Each side of a bicycle's rear frame is a closed teardrop loop in the side view, made of an upper and a lower stay; this is the lower one, and 6,000 are needed a year. Take the pointed tail, where the two axes cross, as datum. There the upper stay, a steel tube of 25 x 2.5 mm, rises forward at 55 degrees. It ends 520 mm forward and 389 mm up, heading 10 degrees upward, and the lower stay must carry on from it smoothly, round the front and back to the tail along a level line. Two 28 mm cross tubes join it, at 637 mm forward and 374 mm up, and at 534 mm forward on the level run. The chain can draw the rear axle, which hangs from the upper stay, forward with 2.3 kN. Rain and salt reach it.

The end point, its direction and the level run leave one simple curve: a single arc of 196 mm radius through 190 degrees, then a straight of about 551 mm. One bend and one straight suit a tube bender, and 196 mm is almost eight diameters, so the tube keeps its round section.

I use S355 tube, 25 mm outside to match the upper stay at the butt weld. The wall is 2 mm, because the axle hangs from the other stay and this one closes the loop. The chain's pull bends the bow, and I leave that stress to a load test of the complete loop.

At the tail a 25 mm notch, cut at 55 degrees, fits the tube against the upper stay. The cross tubes are notched to fit this stay, so it needs no cuts for them. It is TIG welded and powder coated with the frame.

The model, in FreeCAD:

```python
"""Lower stay, with x forward and z up.

The sizes below count from the ground under the rear axle. The finished solid
has its origin at the middle of the butt end, so the brief's datum, the tail,
lies at x = -520.3, z = -389.0.
"""

import math

import FreeCAD as App
import Part
from FreeCAD import Vector

STAY_D = 25
WALL = 2
BOW_X, BOW_Z, BOW_R, ARCH_R, TAIL_SLOPE, CROWN_SLOPE, BUTT_AT = 309, 340, 196, 790, 55, 14, 100


def slope(angle):
    return Vector(math.cos(math.radians(angle)), 0, math.sin(math.radians(angle)))


BOW = Vector(BOW_X, 0, BOW_Z)
ARCH = BOW - slope(90 + CROWN_SLOPE) * (ARCH_R - BOW_R)
HEEL = ARCH + slope(90 + TAIL_SLOPE) * ARCH_R
FOOT = BOW - Vector(0, 0, BOW_R)
TAIL = HEEL - slope(TAIL_SLOPE) * ((HEEL.z - FOOT.z) / slope(TAIL_SLOPE).z)
BUTT = BOW + slope(BUTT_AT) * BOW_R


def rod(radius):
    end = Part.Face(Part.Wire(Part.makeCircle(radius, BUTT, slope(BUTT_AT - 90))))
    bend = end.revolve(BOW, Vector(0, 1, 0), BUTT_AT + 90)
    straight = Part.makeCylinder(radius, FOOT.x - (TAIL.x + 3), FOOT, Vector(-1, 0, 0))
    return bend.fuse(straight)


tube = rod(STAY_D / 2).cut(rod(STAY_D / 2 - WALL))

# each loop is welded from two tubes
notch = Part.makeCylinder(STAY_D / 2, 90, TAIL - slope(TAIL_SLOPE) * 45, slope(TAIL_SLOPE))

result = tube.cut(notch).translated(BUTT * -1)
Part.show(result)
```
